The last reducer of a robot sits in the wrist's nose and turns the tool flange. A part is wanted that holds it there and seals the front.

Datum: reducer axis; distances forward from the wrist's bending axis; mm.

- Wrist body: front face at 52, 65 across but cut flat on both sides, 60 apart; bore 51. The face may be drilled and tapped. An O-ring 51 × 1 lies in a step at the bore's mouth, 53.4 across and 0.8 deep, and the part's rear face must press it.
- Reducer: 51 across up to its shoulder at 56, then 41 across up to 68. Six M2.5 screws on a 45.5 circle come through it from behind; one 2 mm dowel.
- Tool flange: 40 across, from 68.5 to the tool face at 80. A lip seal 40 × 47 × 4 runs on it.
- The forearm leaves a clear round of 68.
- Peak loads: 51 N m bending, 18 N m about the axis.
- Shop air, some dust. 800 a year.

Most of the tool's load passes through a thin ring full of small threads, so it is steel, 42CrMo4, turned and blackened.

The rear is 65 mm across and fits over the reducer's shoulder in a 51 mm recess. The six M2.5 threads start at that shoulder. Fourteen M2.5 screws on a 58 mm circle hold the ring to the wrist, midway between recess and outside. They stand in two groups of seven and skip the flat sides, where a screw would have no metal round it. The squares of their levers add up to only 6 × 29² mm² for bending toward a flat side, and to 8 × 29² mm² for bending square to that. The end screws of the groups have levers of 26.8 and 11.1 mm in these two directions, and 51 N m loads one of them most when it bends the ring 17° off a flat side: 51 000 × √((26.8 / (6 × 29²))² + (11.1 / (8 × 29²))²) = 284 N, well below its preload.

In front the ring steps down to 51 mm, which leaves the screw heads free for the key. The step holds the seal with a 2 mm wall and ends at 73, 7 mm behind the tool face. Two dowel holes fix the ring's angle to reducer and wrist.

CAD program (FreeCAD, mm):

```python
"""Nose ring."""

import math

import FreeCAD as App
import Part
from FreeCAD import Vector

LEAD = 0.5  # lead-in chamfer
PLAY = 0.03  # added to the diameter of the bore round the reducer's 41 mm end
SLIDE = 0.02  # play of a bearing ring or a dowel that goes in and comes out by hand
PITCH = {2.5: 0.45}
CLEAR = {2.5: 2.9}
SIZE_14 = {"d": 51, "flange": 18, "body_d": 41, "pcd": 45.5, "screws": 6, "screw": 2.5}
DOWEL_DEPTH = {2: 3, 2.5: 5}  # in each of two pieces
NOSE_D = 65
NOSE_X = (52, 68, 73)
NOSE_PCD, NOSE_STEP_D, NOSE_HEAD_SINK, NOSE_HEAD_WELL = 58, 51, 2, 5.3
NOSE_ANGLES = [side + 22.5 * k for side in (90, 270) for k in range(-3, 4)]
NOSE_PIN_TURN = sum(NOSE_ANGLES[3:5]) / 2
J6_SEAT = 38
FLANGE_SEAL = (40, 47, 4)
Z = Vector(0, 0, 1)


def tan(angle):
    return math.tan(math.radians(angle))


def polar(r, angle, z):
    return Vector(r * math.cos(math.radians(angle)), r * math.sin(math.radians(angle)), z)


def ring(pcd, count, z):
    """A bolt circle whose holes straddle the x axis."""
    return [polar(pcd / 2, (k + 0.5) * 360 / count, z) for k in range(count)]


def turned(profile):
    """A profile of points in the XZ plane revolved about the z axis."""
    return Part.Face(Part.makePolygon(profile + profile[:1])).revolve(Vector(0, 0, 0), Z, 360)


def stepped(outside, inside, edge=LEAD):
    """The profile of a turned piece from its steps (diameter, from, to), each outer corner chamfered."""
    corners = [Vector(d / 2, 0, z) for d, *ends in outside for z in ends]
    corners += [Vector(d / 2, 0, z) for d, *ends in inside[::-1] for z in ends[::-1]]
    profile = []
    for before, corner, after in zip(corners[-1:] + corners, corners, corners[1:] + corners):
        come, go = corner - before, after - corner
        if come.cross(go).y < 0:
            come.normalize()
            go.normalize()
            profile += [corner - come * edge, corner + go * edge]
        else:
            profile.append(corner)
    return profile


def blind_hole(r, depth, core, floor):
    """A hole upwards from z = 0 with a narrower, drilled end."""
    points = [(0, 0), (r, 0), (r, depth), (core, depth), (core, floor), (0, floor + core * tan(20))]
    return turned([Vector(x, 0, z) for x, z in points])


def tapped_hole(d, depth):
    return blind_hole(d / 2, depth, d / 2 - PITCH[d] / 2, depth + 2 * PITCH[d])


def dowel_hole(d):
    r, depth = (d + SLIDE) / 2, DOWEL_DEPTH[d] + 0.5
    return blind_hole(r, depth, r - 0.1, depth + 0.6)


rear, front, tip = NOSE_X
seat, seal = J6_SEAT + SIZE_14["flange"], tip - FLANGE_SEAL[2]

profile = stepped(
    [(NOSE_D, rear, front), (NOSE_STEP_D, front, tip)],
    [(SIZE_14["d"], rear, seat), (SIZE_14["body_d"] + PLAY, seat, seal), (FLANGE_SEAL[1], seal, tip)],
)
piece = turned(profile)

# screw holes
cuts = [Part.makeCylinder(CLEAR[2.5] / 2, front - rear + 0.5, polar(NOSE_PCD / 2, turn, rear)) for turn in NOSE_ANGLES]

# threads for the reducer
thread = tapped_hole(SIZE_14["screw"], 5.5)
cuts += [thread.translated(spot) for spot in ring(SIZE_14["pcd"], SIZE_14["screws"], seat)]

# dowel holes: one clocks the reducer's housing, one is in the rear face
cuts.append(dowel_hole(2).translated(polar(SIZE_14["pcd"] / 2, 0, seat)))
cuts.append(dowel_hole(2.5).translated(polar(NOSE_PCD / 2, NOSE_PIN_TURN, rear)))

# counterbores
cuts += [
    Part.makeCylinder(NOSE_HEAD_WELL / 2, NOSE_HEAD_SINK, polar(NOSE_PCD / 2, turn, front - NOSE_HEAD_SINK))
    for turn in NOSE_ANGLES
]

for cut in cuts:
    piece = piece.cut(cut)

result = piece.removeSplitter()
Part.show(result)
```
